A drone's propeller lies on top of its motor, and this part clamps it there. The rotor's thrust pulls the propeller upward, away from the motor, so the whole lift of the rotor passes through this part.

Heights are from the motor's top face.

- Propeller hub: carbon, 31 x 20 mm, 3 mm thick, with a central hole for the shaft and two 3.2 mm holes 12 mm apart.
- The motor has M3 threads under those holes, 5 mm deep.
- The motor's shaft is 4 mm across and ends at 5.4 mm.
- Thrust up to 30 N, torque up to 0.65 N m, 5,500 rpm either way round.
- Crews take it off and refit it in the field with a hex key.
- Rain, -40 to +45 °C.
- 300 a year.

This is a clamping washer that spins at 5,500 rpm, so it should be round, light and balanced. I turn and part it from 6061 bar, then drill the two holes in a jig.

It is 21 mm across, which covers the full width of the hub and leaves 0.6 mm of metal between the screw heads and the edge's chamfer. The screws are countersunk M3. They lie flush and centre the cap by their cones. At 2.8 mm thick, 1 mm of metal stays under the countersinks to carry 15 N of thrust from each screw.

The 4.2 mm bore lets the shaft through. The shaft ends 0.4 mm below the cap's top, so nothing stands proud. If the cap sits 0.1 mm off centre, its 2.3 g pull with 0.0023 x 0.0001 x 576² = 0.08 N, which doesn't matter. The upper edge has a 0.5 mm chamfer for the fingers.

The model, in CadQuery:

```python
"""Propeller cap. z = 0 is its underside, which lies on the propeller's hub, 3 mm above the motor's top face."""

import cadquery as cq

M3_CLEAR = 3.2
CHAMFER = 0.5
SHAFT_D = 4
PROP_HOLES = 12
CAP_D = 21
CAP_T = 2.8
CAP_BORE = SHAFT_D + 0.2


def countersunk_holes(body, points, d, clear):
    """Holes for ISO 10642 heads whose tops lie in the top face of the body."""
    head = 1.12 * d
    return body.faces(">Z").workplane(origin=(0, 0, 0)).pushPoints(points).cskHole(clear, 2 * head, 90)


cap = (
    cq.Workplane("XY")
    .circle(CAP_D / 2)
    .extrude(CAP_T)
    .faces(">Z")
    .edges()
    .chamfer(CHAMFER)
    .faces(">Z")
    .workplane(origin=(0, 0, 0))
    .hole(CAP_BORE)
)
cap = countersunk_holes(cap, [(s * PROP_HOLES / 2, 0) for s in (-1, 1)], 3, M3_CLEAR)

result = cap
```
